A farm rover tows trailers by a 20 mm pin that stands upright through two level jaws. Design the jaw. One drawing should serve for top and bottom, which makes 100 a year.

Take the pin's axis as datum. The jaw is carried by an upright aluminium plate, 180 mm wide and 8 mm thick, whose rear face is 60 mm ahead of the pin. That plate is welded to the hull, and the jaw must join it permanently.

The trailer pulls with 1,800 N. In a tight turn the pull can point fully sideways, and a drawbar that sits low or high can put nearly all of it on one jaw. The drawbar swings to both sides, so keep the free end short. Expect mud, rain and knocks.

One jaw may take the whole 1,800 N, straight or sideways. I cut it from 8 mm 5052-H32, which welds to the aluminium plate. Under the pin the pressure is 1,800 / (20 x 8) = 11 MPa.

The sideways pull sets the outline. It acts 60 mm from the weld and bends the jaw in its own plane with 108 N m. A root 130 mm wide brings that down to about 5 MPa, which suits metal softened by welding, and leaves 25 mm of the plate free on each side.

From there the jaw tapers to 60 mm at the tip, 30 mm behind the pin, with 20 mm corner radii so that the drawbar can swing. Almost 20 mm of metal remains behind the hole, and tearing it out would mean shearing 316 mm2, at under 6 MPa. The hole is 20.5 mm, so a coated, muddy pin still drops in. The shape is flat and symmetric, so the same piece serves above and below.

The part in build123d (millimetres):

```python
"""Clevis jaw."""

from functools import cache
from build123d import *

HITCH_T = 8
HITCH_PIN = 20
CLEVIS_REACH = 60
CLEVIS_TIP = 30
CLEVIS_BACK = 180


def outline(*corners):
    """A face through (x, y) corners; (x, y, r) is rounded."""
    with BuildSketch() as face:
        Polygon(*[c[:2] for c in corners], align=None)
        for x, y, r in (c for c in corners if len(c) > 2 and c[2]):
            fillet(face.vertices().sort_by_distance((x, y, 0))[0], r)
    return face.sketch if face.sketch.faces()[0].normal_at().Z > 0 else Sketch([-face.sketch.faces()[0]])


def mirrored(half):
    """The corners of an outline that is symmetric about the x axis, from those of one half."""
    return [*half, *[(c[0], -c[1], *c[2:]) for c in reversed(half) if c[1]]]


def drilled(places, d, depth, sink=0):
    """Holes that go down from each place; sink is the mouth of a 90 degree countersink."""
    with Locations(*places):
        Cylinder(d / 2, depth, align=(Align.CENTER, Align.CENTER, Align.MAX), mode=Mode.SUBTRACT)
        if sink:
            Cone(d / 2, sink / 2, (sink - d) / 2, align=(Align.CENTER, Align.CENTER, Align.MAX), mode=Mode.SUBTRACT)


@cache
def make_clevis_jaw():
    with BuildPart() as jaw:
        extrude(outline(*mirrored([(CLEVIS_TIP, CLEVIS_TIP, 20), (-CLEVIS_REACH, CLEVIS_BACK / 2 - 25)])), HITCH_T)
        drilled([Pos(0, 0, HITCH_T)], HITCH_PIN + 0.5, HITCH_T)
    return jaw.part


result = make_clevis_jaw()
```
